This shaft joins a tilting head to its direct-drive motor. It carries 320 N and up to 60 N m, which may also pass to a hand lock on its outer end. Wobble limit: 5 arc seconds.

z = 0 is the end face of the head's arm, outward positive.

- Arm: 50 mm bore, 7 deep; eight M8 on 86 mm, first at 22.5°; 6 mm dowel on that circle at −45°.
- Fixed upright: begins at z 16, with a 116 mm bore for assembly; the bearing housing, which goes into it after the shaft, leaves an 86 mm opening.
- Bearing pair: 60 mm bore, z 22 to 58; inner rings abut at 70 mm.
- Rotor hub: 56 mm bore, z 58 to 118; key 16 x 10 x 36 at mid-length.
- Locknut M55 x 2 with tab washer: 12.5 mm together, tab 8 mm wide.
- Lock hub: 50 mm diameter, seated at z 161; 26 mm pilot, 4 long; on 39 mm, five M4 from −30° in 60° steps, and 4 mm dowels at 0° and 180°.

Thirty a year, indoors.

Even 60 N m gives only about 3 MPa in the 50 mm outer end, so the neighbours and stiffness set the diameters. I use quenched and tempered 42CrMo4 bar, turned, then ground on everything that locates.

The flange is 104 mm across, so it passes the 116 mm bore, and 14 mm thick, which leaves 2 mm to the upright. Its M8 heads are sunk 8 mm. A 50.02 mm pilot draws in tight, so the joint has no play to add to the wobble.

From there the shaft steps down outward: 70 mm shoulder, 60 mm journal, 55.98 mm hub seat, M55 thread and 50 mm end. Each part slides over the ones after it. The journal stops 1 mm short of the bearings' end, and the thread starts 1 mm inside the rotor hub, so the nut clamps the stack and not a step.

The keyway is closed at both ends. A separate 8 mm slot takes the washer's tab and runs out at the end. The 25 mm bore saves weight, and widens to 26 mm to centre the lock hub.

The model, in CadQuery:

```python
"""Drive trunnion."""

from math import hypot
import cadquery as cq

PITCH = {2: 0.4, 3: 0.5, 4: 0.7, 5: 0.8, 6: 1, 8: 1.25, 12: 1.75}
CLEARANCE = {3: 3.4, 4: 4.5, 5: 5.5, 6: 6.6, 8: 9}
COUNTERBORE = {3: 6, 4: 7.5, 5: 10, 6: 11, 8: 14}
LEAD = 0.5  # lead-in chamfer
GROUND_PLAY = 0.02
OCTAGON = 22.5  # start of the rings of eight screws
PLATE_Y = 540
OUTER = PLATE_Y / 2  # places along the tilt axis count from its middle
COVER_SEAT_T = 3
COVER_SEAT = OUTER - COVER_SEAT_T
BEARING_D = 60
BEARING_B = 18
JOURNAL_D = BEARING_D + 0.01  # k5
ABUT_D = 70
HUB_SEAT_D, SHAFT_BORE, SHAFT_PILOT_D = 56, 25, 50
HUB_SEAT = HUB_SEAT_D - GROUND_PLAY
TRUNNION_PILOT = SHAFT_PILOT_D + 0.02
NUT_D = 55
NUT_B = 11
WASHER_T = 1.5
RELIEF_W, RELIEF_D, WHEEL_RELIEF, PILOT_RELIEF = 4, 52, 3, 1.5
KEY_W = 16
KEY_H = 10
KEY_L = 36
KEY_DEEP = 6
TAB_SLOT_W, TAB_SLOT_DEEP = 8, 4  # takes the washer's tab
DOWEL_D = 6
ARM_END = 154
TRUNNION_FLANGE_D, TRUNNION_FLANGE_T, TRUNNION_PCD, TRUNNION_PILOT_T = 104, 14, 86, 6
DRIVE_BEARINGS = 176
TILT_MOTOR_STACK = 45
MAGNET_OVERHANG = 2
TILT_CLAMP_SPIGOT = 3
TILT_STATOR = COVER_SEAT - TILT_CLAMP_SPIGOT - TILT_MOTOR_STACK
TILT_ROTOR_END = TILT_STATOR + TILT_MOTOR_STACK + MAGNET_OVERHANG
ROTOR_FLANGE_T = 6
TILT_HUB = DRIVE_BEARINGS + 2 * BEARING_B
TILT_HUB_L = TILT_ROTOR_END + ROTOR_FLANGE_T - TILT_HUB
SHAFT_MOUTH, SHAFT_MOUTH_T = 1, 5  # so much wider than the bore, and so deep; centres the lock hub
DRIVE_FACE = 327
DRIVE_WALL = 12
LOCK_HUB_D, LOCK_HUB_PCD, LOCK_DOWEL_D, LOCK_DOWEL_L = 50, 39, 4, 16


def contour(turned):
    """A turned piece is (outside, inside): two lists of (diameter, z, chamfer) with z rising.
    Gives the closed outline as (r, z)."""
    rows = [(p[0] / 2, p[1], p[2] if len(p) > 2 else 0) for p in (*turned[0], *reversed(turned[1]))]
    points = []
    for k, (r, z, corner) in enumerate(rows):
        if not corner:
            points.append((r, z))
            continue
        for r1, z1, _ in (rows[k - 1], rows[(k + 1) % len(rows)]):
            part = corner / hypot(r1 - r, z1 - z)
            points.append((r + (r1 - r) * part, z + (z1 - z) * part))
    return points


def top(z):
    return cq.Workplane("XY", origin=(0, 0, z))


def shaft_outside(pilot, pilot_t, flange_d, flange_t, shoulder, bearings, nut, end):
    """Pilot, flange, bearing journal, hub seat and locknut thread; z = 0 is the flange's face."""
    return [
        (pilot, -pilot_t, LEAD), (pilot, -PILOT_RELIEF),
        (pilot - 1, -PILOT_RELIEF), (pilot - 1, 0),
        (flange_d, 0, LEAD), (flange_d, flange_t, LEAD),
        (ABUT_D, flange_t), (ABUT_D, shoulder),
        (BEARING_D - 1, shoulder), (BEARING_D - 1, shoulder + WHEEL_RELIEF),
        (JOURNAL_D, shoulder + WHEEL_RELIEF), (JOURNAL_D, shoulder + bearings - 1, LEAD),
        (HUB_SEAT, shoulder + bearings - 1), (HUB_SEAT, nut - 1 - RELIEF_W),
        (RELIEF_D, nut - 1 - RELIEF_W), (RELIEF_D, nut - 1),
        (NUT_D, nut - 1), (NUT_D, end, 1.3),
    ]


def shaft_mouth(bore, end):
    return [(bore, end - SHAFT_MOUTH_T), (bore + SHAFT_MOUTH, end - SHAFT_MOUTH_T), (bore + SHAFT_MOUTH, end, LEAD)]


DRIVE_NUT = TILT_HUB + TILT_HUB_L
THREAD_L = WASHER_T + NUT_B + 2.5
DRIVE_END = DRIVE_FACE - DRIVE_WALL
DRIVE_L = DRIVE_END - ARM_END
TRUNNION_FLANGE = (TRUNNION_PILOT, TRUNNION_PILOT_T, TRUNNION_FLANGE_D, TRUNNION_FLANGE_T)
DRIVE_TRUNNION = (
    shaft_outside(*TRUNNION_FLANGE, DRIVE_BEARINGS - ARM_END, 2 * BEARING_B, DRIVE_NUT - ARM_END, DRIVE_NUT + THREAD_L - ARM_END)
    + [(LOCK_HUB_D, DRIVE_NUT + THREAD_L - ARM_END), (LOCK_HUB_D, DRIVE_L, LEAD)],
    [(SHAFT_BORE, -TRUNNION_PILOT_T, 1), *shaft_mouth(SHAFT_BORE, DRIVE_L)],
)
DRIVE_KEY = TILT_HUB + TILT_HUB_L / 2 - ARM_END
DRIVE_TAB_SLOT = DRIVE_NUT - ARM_END - TAB_SLOT_W  # where the slot begins; it runs out at the shaft's end


def key_floor(z, deep=KEY_DEEP):
    return cq.Workplane("YZ", origin=(HUB_SEAT_D / 2 - deep, 0, z))


run = DRIVE_L + TAB_SLOT_W - DRIVE_TAB_SLOT
tab_slot = key_floor(DRIVE_TAB_SLOT + run / 2, TAB_SLOT_DEEP).slot2D(run, TAB_SLOT_W, 90).extrude(KEY_H)
key = key_floor(DRIVE_KEY).slot2D(KEY_L, KEY_W, 90).extrude(KEY_H)

shaft = (
    cq.Workplane("XZ")
    .polyline(contour(DRIVE_TRUNNION))
    .close()
    .revolve(360, (0, 0, 0), (0, 1, 0))
    .cut(tab_slot)
    .cut(key)
)

# flange: screws and dowel
shaft = (
    shaft.copyWorkplane(top(TRUNNION_FLANGE_T))
    .polarArray(TRUNNION_PCD / 2, OCTAGON, 360, 8)
    .cboreHole(CLEARANCE[8], COUNTERBORE[8], 8)
    .copyWorkplane(top(TRUNNION_FLANGE_T))
    .polarArray(TRUNNION_PCD / 2, -45, 360, 1)
    .hole(DOWEL_D)
)

# lock hub: a blind hole is drilled on past its thread or its reamed length
shaft = (
    shaft.copyWorkplane(top(DRIVE_L))
    .polarArray(LOCK_HUB_PCD / 2, -30, 240, 5)
    .cboreHole(4 - PITCH[4], 4, 10, 10 + 2.5 * PITCH[4])
    .copyWorkplane(top(DRIVE_L))
    .polarArray(LOCK_HUB_PCD / 2, 0, 360, 2)
    .cboreHole(LOCK_DOWEL_D - 0.2, LOCK_DOWEL_D, LOCK_DOWEL_L / 2, LOCK_DOWEL_L / 2 + 1)
)

result = shaft
```
